A stainless Tr8 x 1.5 screw turns inside this nut, which must travel 8.4 mm without turning and pull a gripper's jaws shut with up to 2.4 kN. The datum is the stop face of a fixed guide, where the nut rests with the jaws open. Through a 15.5 mm hole in that face comes a drive tube, 15 mm outside, whose socket has a plain mouth 2 mm deep and then M12 x 1 to 10 mm. Behind the face the guide offers two parallel walls, 16.1 mm apart, inside a 26 mm bore. A bulkhead closes the space 13.4 mm behind the datum. The screw's torque on the nut reaches 2.2 N m. The place is dry and greased, and 1,000 nuts are wanted yearly.

Phosphor bronze runs well on a stainless screw, so the whole nut is made of it: turned, tapped right through, then given two flats.

The space behind the stop sets the head. With 13.4 mm of room and 8.4 mm of travel, 5 mm remains. A 4 mm head leaves 1 mm clear of the bulkhead, so the nut never jams there. The head is 22 mm across, which lands on the stop face around its 15.5 mm hole. Its flats are 16 mm apart and slide between the walls with 0.05 mm a side. On a half-width of 7.5 mm, 2.2 N m presses each edge with about 147 N.

In front, an 8 mm neck with M12 x 1 screws into the drive tube. That makes the tapped length 12 mm. With at least seven turns engaged, 2.4 kN gives about 20 MPa on the flanks. The wall between the two threads is thin, about 1.2 mm, but still carries the pull at some 65 MPa.

The part in OpenSCAD (millimetres):

```openscad
/*
Drive nut. z runs rearward from the neck's front end; with the jaws open,
the head's front face at z = 8 rests on the guide's stop face, the datum.
*/

$fn = 96;
eps = 0.01;

M12_FINE = [12, 1, 11, 12.2];
LEAD_IN = 0.3;
SCREW_D = 8;  // Tr8 x 1.5 to ISO 2904
NUT_L = 12;  // tapped right through
NUT_HEAD = [22, 16, 4];  // diameter, across flats, length
NUT_NECK = NUT_L - NUT_HEAD[2];  // M12 x 1, screwed into the drive tube

// The lead-in of a bore that opens at z and runs on along way.
function mouth(d, z, way) = [[d / 2 + LEAD_IN, z], [d / 2, z + way * LEAD_IN]];

// A plain round with both ends chamfered.
function pin_outline(d, start, end, edge = LEAD_IN) = [
    [d / 2 - edge, start],
    [d / 2, start + edge],
    [d / 2, end - edge],
    [d / 2 - edge, end]
];

function reverse(points) = [for (i = [len(points) - 1 : -1 : 0]) points[i]];

function drive_nut_outline() =
    let (neck = pin_outline(M12_FINE[0], 0, NUT_NECK, 0.6))
    concat(
        [neck[0], neck[1], [M12_FINE[0] / 2, NUT_NECK]],
        pin_outline(NUT_HEAD[0], NUT_NECK, NUT_L)
    );

module drive_nut() {
    difference() {
        rotate_extrude()
            polygon(concat(
                drive_nut_outline(),
                mouth(SCREW_D, NUT_L, -1),
                reverse(mouth(SCREW_D, 0, 1))
            ));
        for (x = [NUT_HEAD[1], -NUT_HEAD[1]])
            translate([x, 0, NUT_L / 2])
                cube([NUT_HEAD[1], NUT_HEAD[0], NUT_L + 2 * eps], center = true);
    }
}

drive_nut();
```
